A gripper finger is carried by two of these, one on top and one underneath; with two fingers that makes four a robot and eight a year.

Origin at the inner link's pin, x toward the fingertip, y away from the object. The pin is 7.95 mm across, and the bracket swings on it. The outer link's pivot is at (−8, 17) mm: a shoulder screw, 4 mm at the shoulder and M3 beyond, whose shoulder must bear on your part. Its thread goes on through your part into a 6 mm post, tapped M3, that stands between the two brackets. The finger is a block 40 mm long, 13 mm thick and 46 mm high, centred at (37, −5), with M3 threads at x = 26 and 48.

The links swing past 4.2 mm above the finger's end face. A finger grips with 50 N, so reckon 25 N for each bracket at the finger's middle.

A flat plate can join all three points. The links leave 4.2 mm, so it is 4 mm thick and they pass with 0.2 mm to spare.

The two pivots need different holes. The inner one is 8 mm, a running fit on the pin with 8 × 4 mm of bearing area. The outer one is only 3.1 mm, close round the M3 thread, so that the 4 mm shoulder has a face to sit on. The finger's screws get ordinary 3.4 mm holes.

The outline follows the parts: about as wide as the finger where it lies on it, then a broad arm up to the outer pivot. Where the finger begins, the plate is 15 mm deep, and 25 N acting 20 mm further out causes about 3 MPa. Aluminium 6061 is plenty for that. It is milled from both sides, tumbled and painted. Both pivot holes are plugged before painting and the shoulder's seat is masked: a coat of 0.05 mm would narrow the 8 mm hole to 7.9 mm, and the pin would not go in. On the plate's two faces the same coat leaves the links 0.1 of their 0.2 mm.

The model, in CadQuery:

```python
"""Finger bracket. Origin at the inner link's pin."""

import cadquery as cq

CLEARANCE = {2: 2.4, 2.5: 2.9, 3: 3.4, 4: 4.5, 5: 5.5, 6: 6.6}
PALM_THICK = 4
PIVOT_STEP = (-8, 17)
TIE_D = 8
FINGER = (40, 13)
FINGER_AT = (37, -5)
FINGER_SCREWS = 22


def rounded(points, radius):
    """A polygon with round corners."""
    return cq.Sketch().polygon([*points, points[0]]).vertices().fillet(radius).reset()


def pair(at, pitch):
    return [(at[0] - pitch / 2, at[1]), (at[0] + pitch / 2, at[1])]


(x, y), (length, thick), (bx, by) = FINGER_AT, FINGER, PIVOT_STEP
outline = [(-7, -7), (x - length / 2, y - thick / 2), (x + length / 2, y - thick / 2), (x + length / 2, y + thick / 2), (x - length / 2, y + thick / 2 + 2), (bx + 4, by + 5), (bx - 5, by + 5), (bx - 5, by - 3)]

result = (
    cq.Workplane("XY")
    .placeSketch(rounded(outline, 3.2))
    .extrude(PALM_THICK)
    .faces(">Z")
    .workplane(origin=(0, 0, PALM_THICK))
    .pushPoints([(0, 0)])
    .hole(TIE_D)
    .pushPoints([PIVOT_STEP])
    .hole(2 * 1.55)  # close, so that the shoulder screw has a seat
    .pushPoints(pair(FINGER_AT, FINGER_SCREWS))
    .hole(CLEARANCE[3])
)
```
